Cooling air enters a robot's end panel through a window 208 wide and 395 high, corner radius 12, in plastic 2.6 thick. A perforated metal grille covers the outside, 0.1 in front of the panel's face; 19% of it is open on the front panel and 25% on the rear one. We want a dust filter in that window.

Once the end panel is off the robot, the filter should come out from behind for washing, with no further tools and no loose fasteners. The nearest electronics stand 9 behind the grille. One small fan moves at most 28 m³/h, so the filter mustn't choke it. Indoor dust and lint, 5 to 40 °C. Two per robot, 80 a year.

Open-cell foam filters lint, washes out, and can hold itself by its own squeeze. I cut it by laser from 5 mm sheet, which needs no die.

The pad is 209 x 396 mm with 12.5 mm corners: 0.5 mm larger than the window on every side. That light squeeze grips the window's edge, so there is no frame or clip, and a pull from behind frees it.

Its front lies against the grille. Of the 5 mm, about 2.5 sits in the panel's thickness and the rest stands out behind, where fingers can take hold. That leaves 4 mm to the electronics.

The pad lies on the grille, so air enters it only through the openings: at the front, 19% of 0.082 m², or 0.0156 m². There 28 m³/h makes 0.5 m/s, which is still slow for coarse open-cell foam 5 mm thick, so the foam costs the fan little.

The model, in build123d:

```python
"""Air filter, drawn in its place on the robot: x from the middle, y outward through the grille, z up from the ground. The panel's face lies at y = RECESS_Y."""

from build123d import *

RECESS_Y = 402
BONDED_Y = RECESS_Y + 0.1  # the grille's back: it lies on adhesive tape 0.1 thick
VENT_X = 104
VENT_Z = (400, 795)
FILTER_T = 5
WAYS = {"X": (1, 0, 0), "Y": (0, 1, 0), "Z": (0, 0, 1)}


def across(axis, at=0):
    """The sketch plane square to an axis; its coordinates are the other two, in alphabetical order."""
    return {"X": Plane.YZ.offset(at), "Y": Plane.XZ.offset(-at), "Z": Plane.XY.offset(at)}[axis]


def outline(points):
    """A closed sketch through points; a third value rounds that corner."""
    area = sum(a[0] * b[1] - a[1] * b[0] for a, b in zip(points, [*points[1:], points[0]]))
    with BuildSketch() as sketch:
        Polygon(*[p[:2] for p in points[:: 1 if area > 0 else -1]], align=None)
        for x, y, radius in [p for p in points if len(p) > 2 and p[2]]:
            fillet(sketch.vertices().sort_by_distance((x, y, 0))[0], radius)
    return sketch.sketch


def oblong(u, v, r=0):
    """A rectangle between the limits u and v; a single number stands for minus to plus."""
    (u0, u1), (v0, v1) = [w if isinstance(w, tuple) else (-w, w) for w in (u, v)]
    return outline([(u0, v0, r), (u1, v0, r), (u1, v1, r), (u0, v1, r)])


def prism(shape, axis, start, end, mode=Mode.ADD):
    """Extrudes a sketch or an outline along an axis, from start to end."""
    shape = outline(shape) if isinstance(shape, list) else shape
    return extrude(across(axis, start) * shape, amount=end - start, dir=WAYS[axis], mode=mode)


with BuildPart() as pad:
    prism(oblong(VENT_X + 0.5, (VENT_Z[0] - 0.5, VENT_Z[1] + 0.5), 12.5), "Y", BONDED_Y - FILTER_T, BONDED_Y)

result = pad.part
```
